This part is the foot of a 1,240 kg welding robot and leads its cables from the back to the middle. Heights are from its underside, distances from the robot's upright axis, x forward and y to its left. Below lies a flat steel plate, 700 mm square, with eight tapped M20 holes on a 750 mm circle, 5° either side of each diagonal, and two 16 mm dowels at (230, 230) and (−230, −230). Above, at height 150, sits a reducer's fixed carrier, 380 mm across, with sixteen tapped M16 holes on a 320 mm circle and a 150 mm pipe flange in its middle. The reducer's 424 mm case turns round it from height 162; at 226 it widens to 490.

A 418 × 160 mm connector plate closes the back, 490 behind the axis and centred at height 86. A 50 mm stop pin, 395 behind the axis, takes 34 kN sideways about 105 mm above height 172. The stop that turns on it is halted by the heads of two M20 screws in this part, 389 behind the axis and 93 to either side. The tilting moment peaks at 25 kN·m. The hall is damp; 1,500 are needed a year.

The shape is a hollow box with many bosses, and weight does no harm here, so it is sand cast in grey iron round cores and milled where it mates.

The tilting moment decides the corners. When the arm leans over one of them, the two bolts of the opposite corner take about 4 × 25 / (8 × 0.75) ≈ 17 kN each, little for an M20. Each pair sits in an open pocket with 40 mm of iron under the heads. Eight ribs, 18 mm thick, run from the reducer's seat towards these corners, and 30 mm of metal lies under the M16 heads. The top between them is only 13 mm.

The stop pin goes 100 mm deep into a cast column 88 mm across, which leaves 19 mm round it. A rim rises to height 222 round the turning case, 13 mm clear of it at the foot, and keeps spatter off the seal. The middle is open, 250 mm wide, for cables and pipe flange.

The part in build123d (millimetres):

```python
"""Base."""

from functools import cache
from math import cos, radians, sin, tan
from typing import NamedTuple
from build123d import *

FACING_BACK = Plane((0, 0, 0), x_dir=(0, -1, 0), z_dir=(-1, 0, 0)).location
FACING_LEFT = Plane((0, 0, 0), x_dir=(1, 0, 0), z_dir=(0, 1, 0)).location
FACING_RIGHT = Plane.XZ.location
OVER = Rot(180, 0, 0)


def back(x, y, z):
    return Pos(x, y, z) * FACING_BACK


def left(x, y, z):
    return Pos(x, y, z) * FACING_LEFT


def right(x, y, z):
    return Pos(x, y, z) * FACING_RIGHT


def up(z):
    return Pos(0, 0, z)


def down(z):
    return Pos(0, 0, z) * OVER


def spin(angle):
    return Rot(0, 0, angle)


def polar(radius, angle, about=(0, 0)):
    return about[0] + radius * cos(radians(angle)), about[1] + radius * sin(radians(angle))


def on_circle(d, angles, about=(0, 0)):
    return tuple(polar(d / 2, angle, about) for angle in angles)


def circle_of(count, d, first=0):
    return on_circle(d, [first + k * 360 / count for k in range(count)])


def corners_of(width, height):
    return tuple((u * width / 2, v * height / 2) for u in (-1, 1) for v in (-1, 1))


CENTRE = ((0, 0),)
PITCH = {3: 0.5, 4: 0.7, 5: 0.8, 6: 1, 8: 1.25, 10: 1.5, 12: 1.75, 14: 1.5, 16: 2, 20: 2.5, 33: 2, 36: 2}
TAP_DRILL = {3: 2.5, 4: 3.3, 5: 4.2, 6: 5, 8: 6.8, 10: 8.5, 12: 10.2, 14: 12.5, 16: 14, 20: 17.5, 33: 31, 36: 34}
CLEARANCE = {3: 3.2, 4: 4.5, 5: 5.5, 6: 6.6, 8: 9, 10: 11, 12: 13.5, 16: 17.5, 20: 22}
CAP_HEAD = {3: (5.5, 2.5), 4: (7, 3), 5: (8.5, 4), 6: (10, 5), 8: (13, 6), 10: (16, 8), 12: (18, 10), 16: (24, 14), 20: (30, 17)}  # ISO 4762: head, key
WASHER = {6: (6.4, 12, 1.6), 8: (8.4, 16, 1.6), 10: (10.5, 20, 2), 12: (13, 24, 2.5)}  # ISO 7089, 300 HV: bore, outside, thickness
STOCK = 3  # left on cast faces that are machined
LEAD = 0.8  # lead-in of seats and spigots
PLAY = 0.06  # comes off a spigot or a shaft that slides in
SEAT_PLAY = 0.04  # on a milled seat for the spigot of a bought motor or reducer
THIN, THICK = 3.04, 6.35  # steel sheet of covers and of brackets


class Holes(NamedTuple):
    """Drilled from a face whose z points out of the metal."""

    face: Location
    points: tuple
    d: float
    depth: float
    tap: float = 0
    tap_depth: float = 0
    flat: bool = False
    reamed: bool = False
    fine: float = 0

    @property
    def pitch(self):
        return self.fine or PITCH[self.tap]


class Seat(NamedTuple):
    """Milled out above a floor: round, d across, from a cast hole or round a boss that stays."""

    floor: Location
    d: float
    height: float
    hole: float = 0
    boss: float = 0
    fit: bool = False


class Pad(NamedTuple):
    """Milled flat above a floor: a rectangle."""

    floor: Location
    width: float
    length: float
    height: float = STOCK


def tapped(face, points, d, length, through=False):
    return Holes(face, points, TAP_DRILL[d], length + (0 if through else 3 * PITCH[d]), d, length, flat=through)


class Bolts(NamedTuple):
    """Cap screws across a joint face whose z points to their heads; sunk: the depth of their counterbores. On aluminium and copper they have washers."""

    face: Location
    points: tuple
    d: int
    length: float
    grip: float
    sunk: float = 0
    washers: bool = False

    @property
    def under_head(self):
        return self.grip + (WASHER[self.d][2] if self.washers else 0)

    def on(self, place):
        return self._replace(face=place * self.face)

    def taps(self, through=0):
        return tapped(self.face, self.points, self.d, through or self.length - self.under_head + 2 * PITCH[self.d], bool(through))

    def holes(self):
        sinks = [Holes(self.face * up(self.grip + self.sunk), self.points, (WASHER[self.d][1] if self.washers else CAP_HEAD[self.d][0]) + 1, self.sunk, flat=True)] if self.sunk else []
        return sinks + ([Holes(self.face * up(self.grip), self.points, CLEARANCE[self.d], self.grip + 0.5)] if self.grip else [])

    def places(self):
        return [self.face * Pos(u, v, self.under_head) for u, v in self.points]


def port(face, depth):
    """M10 x 1, for the taper thread of a grease plug or a hose nipple (DIN 3852)."""
    return Holes(face, CENTRE, 9, depth, 10, 12, fine=1)


def dowel_holes(face, points, d, depth):
    return Holes(face, points, d, depth, reamed=True)


def datum(face):
    """The two links of each axis have one each. A gauge with two pins goes into both at the axis' zero, to master its encoder."""
    return dowel_holes(face, CENTRE, 6, 10)


class Reducer(NamedTuple):
    """A cycloidal reducer with its main bearings and output seal; the output faces +z."""

    name: str
    case: tuple  # where it starts, then (diameter, where that ends)
    inlet: float
    carrier: float
    rear: float
    out: float
    bore: float
    pocket: tuple
    bearings: tuple  # bore, width, and where each starts
    o_ring: tuple
    case_bolts: Bolts
    carrier_bolts: Bolts

    @property
    def spigot(self):
        return self.o_ring[0] - 2

    @property
    def seal(self):
        return (self.carrier - PLAY, self.carrier + 24, 9) if self.carrier > 200 else (self.carrier - PLAY, self.carrier + 11, 6)

    @property
    def seal_floor(self):
        return self.case[-1][1] - self.seal[2]


J1_REDUCER = Reducer("hollow cycloidal reducer 37:1, 4900 N m, with main bearings", (-10, (410, 0), (490, 36), (424, 100)), 376, 380, 4, 112, 116, (152, 42), (344, 22, 10, 66), (412, 4),
                     Bolts(down(0), on_circle(450, (*range(20, 181, 20), 214, 222, 240)), 16, 150, 120, STOCK), Bolts(up(112), circle_of(16, 320), 16, 55, 30, 3))
BASE_HALF, BASE_REAR, BASE_TOP, BASE_RIM, BASE_WALL, BASE_BOX, BASE_DRAFT, BASE_LAND = 325, -490, 170, 222, 13, 215, 1.2, 180
BASE_SEAT_UNDER = 118  # underside of the ring that carries the J1 reducer


def base_flank(x, half, z):
    """On the drafted left side of the base."""
    return left(x, half - (z + STOCK) * tan(radians(BASE_DRAFT)), z) * Rot(BASE_DRAFT, 0, 0)


BASE_BOLTS = Bolts(up(0), on_circle(750, [corner + side for corner in (45, 135, 225, 315) for side in (-5, 5)]), 20, 65, 40, STOCK)
JACK_HOLES = tapped(up(43), on_circle(700, (32, 148, 212, 328, 58, 122, 238, 302)), 10, 43, True)
BASE_DOWELS = ((230, 230), (-230, -230))
PANEL_FACE = back(BASE_REAR, 0, 86)
PANEL_GASKET_SQUEEZED = 1.7
PANEL = PANEL_FACE * up(PANEL_GASKET_SQUEEZED)
PANEL_BOLTS = Bolts(up(0), corners_of(396, 120) + corners_of(200, 140) + ((0, -70), (0, 70)), 6, 20, THICK)
PARTITION, PARTITION_DEPTH, WINDOW_HALF, WINDOW_HIGH = (118, 130), 90, 178, 58
WINDOWS = [(-WINDOW_HALF, PARTITION[0], -WINDOW_HIGH, WINDOW_HIGH, 10), (PARTITION[1], WINDOW_HALF, -WINDOW_HIGH, WINDOW_HIGH, 10)]
BAY_DRAIN = Holes(Pos(-445, -158) * down(0), CENTRE, 8, BASE_WALL + 1)
EARTH_BOLT = Bolts(up(0), CENTRE, 6, 8, 2)  # on bare metal
RELIEF_X, RELIEF_Z, RELIEF_Y = -235, 85, 66  # a rib inside the base, where the cables are clamped before they twist
RELIEF_CLAMPS = [Pos(RELIEF_X, side * RELIEF_Y) * down(RELIEF_Z) * spin(-90) for side in (1, -1)]
BASE_EARTHS = [Pos(-290, 0) * down(140), base_flank(-455, BASE_BOX, 35) * spin(-90)]
OUTLET_PLUG = port(base_flank(0, BASE_HALF, 60), 31)._replace(tap_depth=30, flat=True)
BASE_TOOLING = tapped(up(BASE_TOP), ((282, -105), (282, 105), (-300, -120), (-300, 120)), 10, BASE_WALL, True)  # screws hold it by these while it is machined
BASE_EYE_HOLES = tapped(up(BASE_LAND), corners_of(250, 570), 20, 32)  # for four M20 lifting eyes
BASE_PADS = ((134, BASE_HALF + 3, 158), (-445, BASE_BOX + 3, 125))  # upright, on the right side: x, how far out, top
BASE_SIDE_HOLES = [*[tapped(face, corners_of(184, 105), 10, 20, True) for face in (left(-4, BASE_HALF, 88), right(-4, -BASE_HALF, 88))],
                   *[tapped(right(x, -out, top), ((0, -20), (0, -68)), 8, 12) for x, out, top in BASE_PADS]]  # for transport brackets and the air unit
STOP_PIVOT = Pos(-395, 0, BASE_TOP + 2)
STOP_CRANK = 75
STOP_SWING = 50
STOP_FOOT = 80
STOP_HUB = 70
STOP_PIN_D, STOP_PIN_DEPTH, STOP_PIN_HEAD, STOP_COLUMN = 50, 100, 10.5, 88
STOP_PIN = STOP_PIVOT * up(-STOP_PIN_DEPTH)
STOP_BOLT = Bolts(up(0), CENTRE, 16, 150, 124, STOP_PIN_DEPTH + STOP_HUB + STOP_PIN_HEAD - 124)
STOP_SCREWS = Bolts(STOP_PIVOT * up(-2), tuple(polar((STOP_FOOT + CAP_HEAD[20][0]) / 2, side * (STOP_SWING + 90), polar(STOP_CRANK, side * STOP_SWING)) for side in (-1, 1)), 20, 30, 0)
TAIL_THICK = 14
ANCHOR_D = 6
TAIL_ANCHORS, BASE_ANCHORS = (tuple((x, side * y) for side in (-1, 1)) for x, y in ((-60, 12), (-76, 108)))  # from the pivot
POST_GUARD = Pos(-440, 0, BASE_TOP) * spin(90)
POST_GUARD_BOLTS = Bolts(up(0), ((-142, 0), (142, 0)), 8, 16, THIN)
SKIRT_Z = 262
J1_SEAT = down(SKIRT_Z)
CLAMP_BOLTS = Bolts(up(0), ((-52, 0), (52, 0)), 6, 10, THIN)


def outline(*corners):
    """A sketch through corners (u, v); a third number rounds a corner or, if negative, chamfers it."""
    points, cuts = [Vector(c[0], c[1]) for c in corners], []
    for k, corner in enumerate(corners):
        here, size = points[k], corner[2] if len(corner) > 2 else 0
        before, after = (points[k - 1] - here).normalized(), (points[(k + 1) % len(points)] - here).normalized()
        half = radians(before.get_angle(after)) / 2
        reach = size / tan(half) if size > 0 else -size
        middle = here + (before + after).normalized() * (size / sin(half) - size) if size > 0 else None
        cuts.append((here + before * reach, middle, here + after * reach))
    edges = []
    for (start, middle, end), following in zip(cuts, cuts[1:] + cuts[:1]):
        if (end - start).length > 1e-6:
            edges.append(Edge.make_line(start, end) if middle is None else Edge.make_three_point_arc(start, middle, end))
        if (following[0] - end).length > 1e-6:
            edges.append(Edge.make_line(end, following[0]))
    face = Face(Wire(edges))
    return face if face.normal_at().Z > 0 else -face


def oblong(u0, u1, v0, v1, corner=0):
    return outline((u0, v0, corner), (u1, v0, corner), (u1, v1, corner), (u0, v1, corner))


def centred(width, height, corner=0):
    return oblong(-width / 2, width / 2, -height / 2, height / 2, corner)


def disc(d, u=0, v=0):
    return Pos(u, v) * Face(Wire.make_circle(d / 2))


def turned(section, place=Location(), mode=Mode.ADD):
    """Revolves a section of corners (diameter, z) about the z of place."""
    with BuildPart(mode=Mode.PRIVATE) as body:
        revolve(FACING_RIGHT * outline(*[(c[0] / 2, *c[1:]) for c in section]), Axis.Z)
    add(place * body.part, mode=mode)


def slab(sketch, start, end, place=Location(), edge=0, draft=0, mode=Mode.ADD):
    """Extrudes a sketch along the z of place. edge rounds both rims, or with draft the far one."""
    with BuildPart(mode=Mode.PRIVATE) as body:
        extrude(up(start) * sketch, end - start, taper=draft)
        if edge:
            rims = body.faces().filter_by(Plane.XY).sort_by(Axis.Z)
            fillet(rims[-1].edges() + ([] if draft else rims[0].edges()), edge)
    add(place * body.part, mode=mode)


def cutters(f):
    """What a seat, a pad or a set of holes takes away."""
    with BuildPart(mode=Mode.PRIVATE) as cutter:
        if isinstance(f, Pad):
            slab(centred(f.width, f.length, 10), 0, f.height)
        elif isinstance(f, Seat):
            outer = [(f.d, f.height - LEAD), (f.d + 2 * LEAD, f.height)] if f.fit and not f.boss else [(f.d, f.height)]
            inner = [(f.boss - 2 * LEAD, f.height), (f.boss, f.height - LEAD)] if f.fit and f.boss else [(f.boss, f.height)]
            turned([(f.boss, 0), (f.d, 0), *outer, *inner])
        else:
            mouth = [(f.tap, 0), (f.tap, -f.tap_depth), (f.d, -f.tap_depth)] if f.tap else [(f.d, 0)]
            turned(list(dict.fromkeys([(0, 0), *mouth, (f.d, -f.depth), (0, -f.depth - (0 if f.flat else 0.3 * f.d))])))
    return [f.face * Pos(u, v) * cutter.part for u, v in f.points] if isinstance(f, Holes) else [f.floor * cutter.part]


def machine(*features):
    """Cuts the seats and pads, then the holes."""
    for kinds in ((Seat, Pad), Holes):
        if tools := [tool for f in features if isinstance(f, kinds) for tool in cutters(f)]:
            add(tools, mode=Mode.SUBTRACT)


def base_plan(inset, rear):
    """The cross that is left between the four bolt pockets, with the connector box behind it."""
    half, arm, waist, box = BASE_HALF - inset, 160 - inset, 232 - inset * 0.6, BASE_BOX - 2 * inset
    side = [(half, arm, 18), (waist + 20, arm, 25), (arm, waist + 20, 25), (arm, half, 18), (-arm, half, 18), (-arm, waist + 20, 25), (-waist - 20, arm, 25), (-BASE_HALF - 5 - inset, arm, 15), (-BASE_HALF - 5 - inset, box, 15), (rear, box, 0)]
    return outline(*side, *[(x, -y, r) for x, y, r in side[::-1]])


@cache
def base_skin():
    with BuildPart() as skin:
        slab(base_plan(0, BASE_REAR - 30), -STOCK, BASE_TOP, edge=8, draft=BASE_DRAFT)
        slab(oblong(BASE_REAR - 50, BASE_REAR - STOCK, -300, 300), -10, BASE_RIM, mode=Mode.SUBTRACT)
        slab(centred(2 * BASE_HALF - 10, 2 * BASE_HALF - 10, 45), -STOCK, BASE_BOLTS.grip + STOCK, edge=5, draft=2)
        turned([(0, BASE_TOP - 20), (536, BASE_TOP - 20), (534, BASE_TOP + 2), (496, BASE_TOP + 8, 16), (492, BASE_RIM, 6), (0, BASE_RIM)])
        turned([(0, 156 + STOCK), (450, 156 + STOCK, 4), (456, BASE_RIM), (0, BASE_RIM)], mode=Mode.SUBTRACT)
        slab(disc(STOP_FOOT), -6, STOCK, STOP_PIVOT, draft=5)
        for x, y in BASE_ANCHORS:
            slab(disc(24, x, y), -6, TAIL_THICK, STOP_PIVOT, edge=2, draft=5)
        slab(oblong(-16, 16, 234, 264, 6), BASE_TOP - 5, BASE_RIM - 7, edge=2, draft=3)  # rib for the mastering gauge
        for x, out, top in BASE_PADS:
            slab(oblong(x - 19, x + 19, -out, 16 - out, 5), -STOCK, top, draft=BASE_DRAFT)
        for x, y in corners_of(192, 570):
            slab(Pos(x, y) * centred(110, 50, 10), BASE_TOP - 6, BASE_LAND, edge=3, draft=4)
    return skin.part


@cache
def base_room():
    with BuildPart() as room:
        slab(base_plan(BASE_WALL + 1, BASE_REAR + 22), -40, BASE_TOP - BASE_WALL, edge=8, draft=BASE_DRAFT)
        turned([(240, BASE_SEAT_UNDER), (362, BASE_SEAT_UNDER, 10), (400, 138, 10), (480, 144, 10), (500, BASE_TOP), (240, BASE_TOP)], mode=Mode.SUBTRACT)
        with Locations([spin(side * angle) for side in (-1, 1) for angle in (33, 57, 123, 147)]):
            slab(outline((184, 122), (290, 20), (290, BASE_TOP), (184, BASE_TOP)), -9, 9, FACING_RIGHT, edge=5, mode=Mode.SUBTRACT)
        slab(oblong(BASE_REAR, -BASE_HALF, -BASE_BOX, BASE_BOX), -50, BASE_WALL, mode=Mode.SUBTRACT)  # floor of the connector box, which overhangs the steel plate
        slab(disc(STOP_COLUMN), 0, BASE_TOP, STOP_PIVOT * OVER, mode=Mode.SUBTRACT)
        slab(Pos(RELIEF_X, 0) * centred(22, 300), RELIEF_Z, BASE_TOP, edge=3, mode=Mode.SUBTRACT)
        slab(disc(24), -25, 0, BASE_EARTHS[0], edge=2, mode=Mode.SUBTRACT)
        slab(disc(28), -OUTLET_PLUG.tap_depth, 0, OUTLET_PLUG.face, edge=3, mode=Mode.SUBTRACT)
        for x, y in BASE_EYE_HOLES.points:
            slab(disc(46, x, y), BASE_LAND - 52, BASE_LAND, edge=6, mode=Mode.SUBTRACT)
        for place in STOP_SCREWS.places():
            slab(disc(48), 0, STOP_SCREWS.length + 2, place * OVER, edge=5, draft=3, mode=Mode.SUBTRACT)
        slab(disc(250), 100, 200)
        slab(oblong(*PARTITION, -BASE_TOP / 2, BASE_TOP / 2), -PARTITION_DEPTH, 0, PANEL_FACE, edge=4, mode=Mode.SUBTRACT)
        for window in WINDOWS:
            slab(oblong(*window), -40, 40, PANEL_FACE)
    return room.part


BASE_FLOOR = SKIRT_Z - J1_REDUCER.out
BASE_UNDER = [Pad(Pos((BASE_HALF + BASE_REAR) / 2, 0) * down(0), BASE_HALF - BASE_REAR + 10, 2 * BASE_HALF + 10)]
BASE_BACK = [Pad(Pos(BASE_REAR - 11, 0) * half(BASE_TOP / 2), 22, 2 * BASE_BOX + 30, BASE_TOP / 2 + STOCK) for half in (down, up)]  # the gasket's face
BASE_ABOVE = [Seat(up(BASE_FLOOR), J1_REDUCER.carrier + SEAT_PLAY, 6 + STOCK, 250, fit=True), Seat(STOP_PIVOT, STOP_FOOT + 4, STOCK), Seat(STOP_PIN, STOP_PIN_D, STOP_PIN_DEPTH, fit=True)]
BASE_HOLES = [*BASE_BOLTS.holes(), *J1_REDUCER.carrier_bolts.on(J1_SEAT).holes(), PANEL_BOLTS.on(PANEL).taps(), STOP_BOLT.on(STOP_PIN).taps(), STOP_SCREWS.taps(STOP_SCREWS.length + 2), POST_GUARD_BOLTS.on(POST_GUARD).taps(BASE_WALL), JACK_HOLES, *BASE_SIDE_HOLES,
              BASE_EYE_HOLES, OUTLET_PLUG, *[CLAMP_BOLTS.on(place).taps() for place in RELIEF_CLAMPS], *[EARTH_BOLT.on(place).taps() for place in BASE_EARTHS], dowel_holes(JACK_HOLES.face, BASE_DOWELS, 16, 46), datum(left(0, 262, 205)),
              BAY_DRAIN, Holes(STOP_PIVOT * up(TAIL_THICK), BASE_ANCHORS, ANCHOR_D, TAIL_THICK), tapped(Pos(-462, 0, BASE_TOP), corners_of(24, 392), 6, 10)]

with BuildPart() as base:
    add(base_skin())
    add(base_room(), mode=Mode.SUBTRACT)
    machine(*BASE_UNDER, *BASE_BACK, *BASE_ABOVE, BASE_TOOLING, *BASE_HOLES)

result = base.part
```
